The hull of a small passenger drone ends in an open tail cone, and we need the piece that closes it. It must come off for work on the rotor arms' hub inside. Take the cap's front edge as datum. There the cone's outside is about 497 mm wide and 441 mm high, an oval that tapers aft, and the cap slips over it.

The cone runs on under the cap and ends 30 mm behind the datum. It carries six M4 threads, in nuts whose 14 mm flanges are bonded inside it, spaced round the oval about 30 mm behind the datum. Two bought vents, each for a 64 mm hole, go in the flanks about 115 mm behind the datum and let air out of the battery bay. Keep the whole cap within 230 mm of the datum. It sees only air loads, rain, spray and sun, and must follow the hull's lines. We build 60 a year.

The cap is a light cover with a doubly curved shape, needed 60 times a year. Forming ASA sheet over one plug suits that, and ASA stands up to sun. The wall is 3 mm.

The shape carries on the hull's taper and closes in a blunt, rounded end, about 196 mm behind the front edge. It narrows all the way aft, so it draws straight off the plug. Its inside is 0.15 mm clear of the cone's outside, and it slides on from behind.

After forming, the holes are cut in a jig, square to the local surface. Six 5 mm holes give the M4 screws some play. They lie at hull row 9.14, 16 to 19 mm behind the front edge on the cap's outside, for nuts whose flanges are centred 15 mm behind it. At the brief's 30 mm they would miss sound material: the cone ends there, so half of each nut's flange would hang over the rim and couldn't be trusted to hold the cap. At 15 mm the whole 14 mm flange is bonded, and its edge stays 8 mm short of the rim. The cone's designer is asked to move the six nuts and their holes forward by 13.5 mm, to the same hull row and at the same angles; the cap fits only a cone with its nuts there. The two 64 mm vent holes sit slightly below the widest line, one on each flank. Removing six screws opens the full section of the tail.

CAD program (CadQuery, mm):

```python
"""Tail cap. x runs aft from the hull's origin and z up; the cap's front edge, the datum, lies at x = 1400."""

import math
import cadquery as cq

AFT = (1, 0, 0)


def sin(angle):
    return math.sin(math.radians(angle))


def cos(angle):
    return math.cos(math.radians(angle))


HULL = [
    (-1375, 0, 630, 630, 630, 0, 0),
    (-1375, 165, 590, 630, 680, -0.05, -0.1),
    (-1230, 305, 415, 630, 860, -0.05, -0.05),
    (-900, 440, 305, 630, 1068, 0, 0.05),
    (-450, 462, 210, 640, 1372, 0.05, 0.1),
    (0, 445, 245, 690, 1440, -0.08, 0.15),
    (380, 418, 285, 800, 1456, -0.02, 0.2),
    (760, 372, 355, 930, 1390, 0.05, 0.1),
    (1100, 325, 575, 1080, 1325, 0.1, 0.1),
    (1400, 265, 850, 1140, 1300, 0.1, 0.1),  # the tail from here on
    (1590, 130, 1080, 1180, 1260, 0, 0),
    (1590, 0, 1180, 1180, 1180, 0, 0),
]
CONE_T = 3
BOND = 0.15  # adhesive line between hull and cone, and the cap's free gap over the cone
CAP_X, CAP_SCREWS = 1400, (9.14, range(30, 360, 60))  # the tail cap comes off to reach the tail hub; hull row and angles of its screws, whose nuts keep clear of the cone's rim
BAY_VENT = (9.65, -15)
AIR_HOLE = 64


def skin_point(s, turn):
    """The hull's surface, s rows from the nose and at an angle round its section."""
    rows = [[2 * a - b for a, b in zip(HULL[0], HULL[1])], *HULL, [2 * a - b for a, b in zip(HULL[-1], HULL[-2])]]
    f = s % 1
    weights = ((1 - f) ** 3, 3 * f**3 - 6 * f**2 + 4, -3 * f**3 + 3 * f**2 + 3 * f + 1, f**3)
    x, half, keel, beam, crown, above, below = (sum(w * row[i] for w, row in zip(weights, rows[int(s):])) / 6 for i in range(7))
    rise, skew = sin(turn), (keel + crown - 2 * beam) / (crown - keel)
    full = 1 + rise**2 * (above + below + (above - below) * rise) / 2
    return cq.Vector(x, half * cos(turn) * full, (keel + crown + (crown - keel) * (rise - skew) / (1 - skew * rise)) / 2)


def skin_spot(s, turn, step=0.001):
    """A point of the hull and its outward normal."""
    normal = (skin_point(s, turn + 1) - skin_point(s, turn - 1)).cross(skin_point(s + step, turn) - skin_point(s - step, turn))
    return skin_point(s, turn), normal.normalized()


def on_skin(s, turn, proud):
    """A plane on the hull; z points outward."""
    spot, normal = skin_spot(s, turn)
    return cq.Plane(spot + normal * proud, normal.cross(cq.Vector(AFT)), normal)


def skin_sections(count=45, around=32, tip=0.08):
    """Points and outward normals of the sections from nose to tail."""
    return [[skin_spot(tip + (len(HULL) - 1 - 2 * tip) * i / (count - 1), 360 * k / around - 67.5) for k in range(around)] for i in range(count)]


def skin(proud):
    """The solid hull, grown or shrunk evenly."""
    sections = [[spot + normal * proud for spot, normal in section] for section in skin_sections()]
    for end in (0, -1):
        x = sum(p.x for p in sections[end]) / len(sections[end])
        sections[end] = [cq.Vector(x, p.y, p.z) for p in sections[end]]
    return cq.Solid.makeLoft(
        [cq.Wire.assembleEdges([cq.Edge.makeSpline(s, periodic=True, parameters=list(range(len(s) + 1)))]) for s in sections]
    )


CAP_INSIDE = CONE_T + 2 * BOND
BAY_VENTS = [on_skin(BAY_VENT[0], turn, CAP_INSIDE + CONE_T) for turn in (180 - BAY_VENT[1], BAY_VENT[1])]
CAP_PLACES = [on_skin(CAP_SCREWS[0], turn, CAP_INSIDE + CONE_T) for turn in CAP_SCREWS[1]]


def skin_holes(places, d):
    """Tools for holes square to the skin."""
    return [cq.Workplane(place).workplane(offset=1).circle(d / 2).extrude(-15) for place in places]


CAP_HOLES = skin_holes(BAY_VENTS, AIR_HOLE) + skin_holes(CAP_PLACES, 5)

# the wall between two skins, aft of the cap's front edge
result = (
    cq.Workplane("YZ", origin=(CAP_X, 0, 1080))
    .rect(1000, 1000)
    .extrude(300)
    .intersect(cq.Workplane(obj=skin(CAP_INSIDE + CONE_T)))
    .cut(cq.Workplane(obj=skin(CAP_INSIDE)))
)
for hole in CAP_HOLES:
    result = result.cut(hole)
```
